The operator's console of a cutting machine hangs on a horizontal arm that comes out from under the bed. This part holds the arm.

- The arm is a rectangular tube, 45 mm wide and 60 mm high, with its axis 46 mm above the floor. It enters by 120 mm, must be locked without play, and comes out for transport. Cables run on through it.
- The part's inner end stands on an aluminium plate at the bed beam's inner face. The machine's skin is 170 mm further out, and the arm's lock must be reachable outside it.
- The lowest edge above is 85 mm from the floor.
- Load: a person leaning on the desk, 0.32 kN m at the inner end.
- 200 a year, in a dusty workshop.

A rectangular arm already resists turning, so a close rectangular socket is all it needs. I saw the part from an extruded 6063 sleeve profile, 56 x 72 mm outside and 45.4 x 60.4 inside. The 0.4 mm of play lets the arm slide in only if both profiles are held closer than usual. Extrusions of this size commonly vary by about 0.4 mm either way, and a 60.4 mm arm does not enter a 60.0 mm bore. Both must be ordered to ±0.15 mm on these sizes, which leaves 0.1 to 0.7 mm of play, and must stay free of paint where they meet.

The 72 mm height leaves 3 mm under the 85 mm edge and 10 mm above the floor. At the inner end the section modulus is about 25,000 mm³, so 0.32 kN m gives 13 MPa. That is low enough to allow for the softening beside a weld, and the end is welded straight to its plate.

The length is 245 mm, which brings the mouth 75 mm outside the skin. Four 5.5 mm holes lie there in the front wall, 12 and 32 mm from the mouth. M5 screws through them pull the arm against that wall and take up the play across it. In height they hold only by friction, which a leaning person overcomes. They are therefore tightened last, when the console's weight has tipped the arm against the bore's floor at the mouth and its roof further in; leaning then presses it the same way. The bore stays open from end to end for the cables.

The model, in CadQuery:

```python
"""Arm sleeve. The origin lies on the arm's axis at the mouth, 46 mm above the floor; x runs inward to the plate, and z up."""

import cadquery as cq

CLEAR = {3: 3.4, 4: 4.5, 5: 5.5, 6: 6.6, 8: 9, 10: 11, 20: 22}
SIDES = (-1, 1)
TOP_BEAM = (150, 200, 10)
BED_X = 995
INNER_X = BED_X - TOP_BEAM[0] / 2
ARM = (60, 45, 6)
ARM_R = 6
SLEEVE = (72, 56)
FIT = 0.4
SLEEVE_X = -1165
GRIP_SCREWS = [(s * 11, d) for s in SIDES for d in (12, 32)]  # across the tube, and from the socket's mouth

GRIP_WALL = (SLEEVE[0] - ARM[0] - FIT) / 2
LENGTH = -INNER_X - SLEEVE_X

socket = (
    cq.Workplane("YZ")
    .rect(ARM[1] + FIT, ARM[0] + FIT)
    .extrude(LENGTH)
    .edges("|X")
    .fillet(ARM_R + FIT / 2)
)

sleeve = (
    cq.Workplane("YZ")
    .rect(SLEEVE[1], SLEEVE[0])
    .extrude(LENGTH)
    .edges("|X")
    .fillet(8)
    .cut(socket)
)

sleeve = (
    sleeve.copyWorkplane(cq.Workplane("XZ", origin=(0, -SLEEVE[1] / 2, 0)))
    .pushPoints([(d, z) for z, d in GRIP_SCREWS])
    .circle(CLEAR[5] / 2)
    .cutBlind(-GRIP_WALL)
)

result = sleeve
```
